Design the saddle that joins a robot's head to its cross rails, 400 a year. Datum: its centre and the carriages' tops. Four carriages, 27 wide, sit at ±27 along and ±28.5 across, each with M3 threads 15 along by 20 across. They lie in a channel with inner walls at ±44 that end at height 6. A fixed cover, ±39.5 wide, fills heights 14.5 to 17.5. The head bolts on at height 19, outside the cover, with M5 screws at ±13 along, ±48 across, and 4 mm dowels at (23.5, 48) and (−23.5, −48). Below, a belt and its clamp fill −10.4 to 13.4 across up to height 7; the clamp takes M4 screws at ±6.5 along, 3 across. A sensor flag takes M3 on the −45 end at −17.3 and −23.3, height 4. Bumpers meet the saddle 45 from its centre. Take 70 N hanging 118 out from the carriages.

The load has to get from carriages inside a channel to a head outside it, past a cover that doesn't move. An extruded section in 6063-T6, sawn to 90 mm, steps round both with 1 mm to spare: over the channel's walls, then up beside the cover to two heads, each 12 mm thick. Their thickness gives the M5 screws a full-depth thread.

Between the feet a tunnel leaves room for the belt and its clamp under a 6.5 mm roof. On one foot a lip, 2 mm deep, bears on the inner sides of two carriages and sets the saddle square to that rail.

The feet and the outer faces are milled, since they locate the head. The carriage screws are sunk to leave 7 mm under their heads. With 70 N at 118 mm, each pair of carriages takes about 145 N.

CAD program (build123d, mm):

```python
"""X saddle. From its centre, x runs along the rails (u) and y across them (v); the carriages' tops lie at z = 30."""

import math
from collections import namedtuple
from build123d import *

PITCH = {3: 0.5, 4: 0.7, 5: 0.8, 6: 1.0}
CLEARANCE = {3: 3.4, 4: 4.5, 5: 5.5, 6: 6.6}
COUNTERBORE = {3: 6.0, 4: 7.5, 5: 10.0, 6: 11.0}
COUNTERSINK, DRILL_POINT = 2.24, 0.3  # an ISO 10642 head, and the length of a 118 degree point, in diameters
LEAD_IN = 0.5
DOWEL_D = 4
DOWEL_IN = 7
DOWEL_FIT = 0.02
BASE_HALF = 227.5
DECK_L = 558.5
HALF = 49
WALL = 5
INNER = HALF - WALL
SEAT = 17
RAIL_V = 28.5
BLOCK_H = 13
BLOCK_W = 27
BLOCK_HOLES = (15, 20)
SADDLE_LOW = SEAT + BLOCK_H
SADDLE_ROOF, SADDLE_TOP, SADDLE_FACE, TUNNEL, SADDLE_HALF, SADDLE_SCREW_V = 37, 43.5, 49, 14.2, 56, 48
LIP_V, LIP_T, LIP_H = RAIL_V - BLOCK_W / 2, 2.2, 2  # the saddle's reference edge, against the master rail's carriages
COVER_HALF = 39.5
RUNNING_GAP = 1
CLAMP_SCREWS = [(-6.5, 3), (6.5, 3)]
END_V = 29.5
FLAG_SCREWS = (-6.2, -12.2)
FLAG_SCREW_Z = 4
Y_COVER_END = 540
Y_PLATE_T = 2
Y_BLOCK_T = 12
TABLE_Y = 127
TABLE_FIELD = 158.5
TABLE_BEHIND = 15
HEAD_X = 6.5
Z_LOW = 283
Z_HIGH = 567
Z_SLIDE = 418.5
HEAD_SCREW_V, HEAD_DOWEL_V = 13, 23.5
NEEDLE_TIP = 198.5
Drive = namedtuple("Drive", "travel saddle spread belt start end wall pose home clamp", defaults=(0,))
X_TRAVEL, Y_TRAVEL, Z_TRAVEL = 300, 350, 100
Y_MID = TABLE_Y - TABLE_BEHIND + Y_TRAVEL / 2
Z_MID = Z_SLIDE - (NEEDLE_TIP - TABLE_FIELD) + Z_TRAVEL / 2
Y_WALL = Y_COVER_END - Y_PLATE_T - Y_BLOCK_T
AXES = {
    "X": Drive(X_TRAVEL, 90, 54, 822, -BASE_HALF, BASE_HALF, -BASE_HALF, HEAD_X, -1),
    "Y": Drive(Y_TRAVEL, 100, 64, 945, Y_MID - DECK_L, Y_MID, Y_MID - Y_WALL, Y_TRAVEL / 2, 1, 15),
    "Z": Drive(Z_TRAVEL, 76, 38, 492, Z_LOW - Z_MID, Z_HIGH - Z_MID, Z_LOW - Z_MID, Z_SLIDE - Z_MID, 1),
}
DOWN = (0, 0, -1)
BOTH = (-1, 1)
STANDING = (Align.CENTER, Align.CENTER, Align.MIN)


def profile(points):
    """A face through (x, y) corners; a third number rounds that corner."""
    if sum(a[0] * b[1] - a[1] * b[0] for a, b in zip(points, [*points[1:], points[0]])) < 0:
        points = points[::-1]
    face = Face(Wire.make_polygon([(p[0], p[1], 0) for p in points]))
    for x, y, radius in (p for p in points if len(p) == 3):
        face = face.fillet_2d(radius, [min(face.vertices(), key=lambda corner: math.dist((corner.X, corner.Y), (x, y)))])
    return face


def symmetric(half):
    return [*half, *((-p[0], *p[1:]) for p in reversed(half))]


def square(across, along):
    return [(a * across / 2, b * along / 2) for a in BOTH for b in BOTH]


def turned(points):
    """A solid of revolution about z through (radius, z) corners."""
    with BuildPart() as part:
        with BuildSketch(Plane.XZ):
            add(profile(points))
        revolve(axis=Axis.Z)
    return part.part


Holes = namedtuple("Holes", "kind d depth along points blind head sink", defaults=(False, 0, 0))


def tapped(size, depth, along, points, blind=True):
    return Holes("tapped", size, depth, along, points, blind)


def passing(size, depth, along, points, sink=0):
    return Holes("counterbored" if sink else "drilled", CLEARANCE[size], depth, along, points, False, COUNTERBORE[size] if sink else 0, sink)


def countersunk(size, depth, along, points):
    return Holes("countersunk", CLEARANCE[size], depth, along, points, False, COUNTERSINK * size)


def reamed(d, depth, along, points, blind=False, beyond=LEAD_IN):
    """beyond: how far a blind hole is drilled past its reamed depth."""
    return Holes("reamed", d, depth, along, points, blind, d + 0.6, beyond * blind)


def dowel_seats(d, along, points, through=0, beyond=LEAD_IN):
    """Holes that grip their dowels."""
    return reamed(d - DOWEL_FIT, through or DOWEL_IN + 1, along, points, not through, beyond)


def pilot(row):
    """Diameter and depth of the drill that goes before a tap or reamer."""
    if row.kind == "tapped":
        return round(row.d - PITCH[row.d], 1), row.depth + 2 * PITCH[row.d] * row.blind
    return row.d - 0.2, row.depth + row.sink


def cut_holes(table):
    """Cuts each row of a hole table out of the part that is being built."""
    for row in table.values():
        with Locations(*[Plane(origin=p, z_dir=row.along) for p in row.points]):
            Cylinder(row.d / 2, row.depth, align=STANDING, mode=Mode.SUBTRACT)
            if row.blind:
                d, depth = pilot(row)
                add(turned([(0, 0), (d / 2, 0), (d / 2, depth), (0, depth + DRILL_POINT * d * (row.kind == "reamed"))]), mode=Mode.SUBTRACT)
            if row.kind == "counterbored":
                Cylinder(row.head / 2, row.sink, align=STANDING, mode=Mode.SUBTRACT)
            elif row.head:
                Cone(row.head / 2, row.d / 2 - 0.1, (row.head - row.d) / 2 + 0.1, align=STANDING, mode=Mode.SUBTRACT)


def saddle_holes(axis):
    drive = AXES[axis]
    points = [(u + du, v + dv) for u, v in square(drive.spread, 2 * RAIL_V) for du, dv in square(*BLOCK_HOLES)]
    outer_top = SADDLE_TOP if axis == "Y" else SADDLE_FACE
    return {
        "inner carriage screws": passing(3, SADDLE_TOP - SADDLE_LOW, DOWN, [(u, v, SADDLE_TOP) for u, v in points if abs(v) < RAIL_V], SADDLE_TOP - SADDLE_ROOF),
        "outer carriage screws": passing(3, outer_top - SADDLE_LOW, DOWN, [(u, v, outer_top) for u, v in points if abs(v) > RAIL_V], outer_top - SADDLE_ROOF),
        "belt clamp": countersunk(4, SADDLE_TOP - SADDLE_ROOF, DOWN, [(drive.clamp + u, v, SADDLE_TOP) for u, v in CLAMP_SCREWS]),
        "flag": tapped(3, 5.8, (-drive.home, 0, 0), [(drive.home * drive.saddle / 2, drive.home * (END_V + v), SADDLE_LOW + FLAG_SCREW_Z) for v in FLAG_SCREWS]),
    }


HEAD_T = SADDLE_FACE - SADDLE_ROOF
X_SADDLE_HOLES = {
    **saddle_holes("X"),
    "Z housing": tapped(5, HEAD_T, DOWN, [(u, v, SADDLE_FACE) for u, v in square(2 * HEAD_SCREW_V, 2 * SADDLE_SCREW_V)], blind=False),
    "dowels": dowel_seats(DOWEL_D, DOWN, [(s * HEAD_DOWEL_V, s * SADDLE_SCREW_V, SADDLE_FACE) for s in BOTH]),
}


def tunnel(stock):
    """The belt's way through a saddle, from the -v foot, which has the reference edge, to the +v foot."""
    low, edge, lip = SADDLE_LOW - stock, -LIP_V - stock, SADDLE_LOW - LIP_H
    return [(edge, low), (edge, lip), (LIP_T - LIP_V, lip), (LIP_T - LIP_V, SADDLE_ROOF, 0.5), (TUNNEL, SADDLE_ROOF, 0.5), (TUNNEL, low)]


def saddle_section(stock=0):
    """For X and Z: two heads reach out through the slots beside the cover, and the belt runs in the tunnel."""
    low, face, neck, side = SADDLE_LOW - stock, SADDLE_FACE + stock, COVER_HALF + RUNNING_GAP, INNER - RUNNING_GAP
    return Plane.YZ * profile(tunnel(stock) + symmetric([(side, low), (side, SADDLE_ROOF, 0.5), (SADDLE_HALF, SADDLE_ROOF, 0.8), (SADDLE_HALF, face), (neck, face), (neck, SADDLE_TOP, 0.5)]))


section = saddle_section()
axis = "X"
table = X_SADDLE_HOLES

with BuildPart() as part:
    extrude(section, amount=AXES[axis].saddle / 2, both=True)
    cut_holes(table)

result = part.part
```
